Two of these join a mixing vessel's lid to its hinge. Take the hinge's centre as datum, with the lid shut: the lid's flat top lies 21 mm below, and its rim begins 33 mm away horizontally. The hinge bolt is M12. A 19 mm spacer tube bears on one side of each piece and a 30 mm friction washer on the other, squeezed by a spring of 2.7 kN to brake the lid's fall. The lid must stop when opened by 120°, against a fixed 9.5 mm rod whose centre is 26 mm from the hinge, 60° below horizontal on the lid's side. Somebody may then lean on the lid's far edge, 323 mm from the hinge, with 100 N. Powder dust settles here and is wiped off. At two to a lid, we need 120 a year.

Everything this piece does lies in one plane, so it can be a flat profile: 7.94 mm stainless 304, laser cut, tumbled to take off the edges, then welded to the lid and polished with it.

A 45 mm long foot stands on the lid, starting 7 mm inside the rim to leave room for the weld. The eye is 30 mm across, to match the friction washer, with a 12.4 mm hole for the bolt.

I build the stop into the same profile. A tail 9.5 mm wide points away from the lid, 21.5° above horizontal, and its flank meets the rod at exactly 120°. Leaning on the lid gives 32 Nm. The tail meets the rod 24 mm from the hinge, so each of the two takes about 670 N. At the eye's edge, 9 mm back, that is about 51 MPa.

The model, in CadQuery:

```python
"""Lid arm. About the hinge; its tail meets the stop rod when the lid is open."""

import math
import cadquery as cq

PLATE_T = 7.94
FLANGE_Z = 280
FLANGE_T = 12.7
LID_T = 6.35
LID_Z = FLANGE_Z + FLANGE_T
LID_TOP = LID_Z + LID_T
HINGE_Z = 320
HINGE_EYE = 15
HINGE_HOLE = 12.4
LID_OPEN = 120
STOP_D = 9.525
STOP_R = 26
STOP_ANGLE = 240

foot = LID_TOP - HINGE_Z
tail = STOP_ANGLE + LID_OPEN + math.degrees(math.asin(STOP_D / STOP_R))

tail_bar = (
    cq.Workplane("XY")
    .center(STOP_R / 2, 0)
    .slot2D(STOP_R + STOP_D, STOP_D)
    .extrude(PLATE_T)
    .rotate((0, 0, 0), (0, 0, 1), tail)
)

arm = (
    cq.Workplane("XY")
    .polyline([(-85, foot), (-40, foot), (0, -HINGE_EYE), (0, HINGE_EYE), (-85, foot + 8)])
    .close()
    .extrude(PLATE_T)
    .union(cq.Workplane("XY").circle(HINGE_EYE).extrude(PLATE_T))
    .union(tail_bar)
    .cut(cq.Workplane("XY").circle(HINGE_HOLE / 2).extrude(PLATE_T))
)

result = arm
```
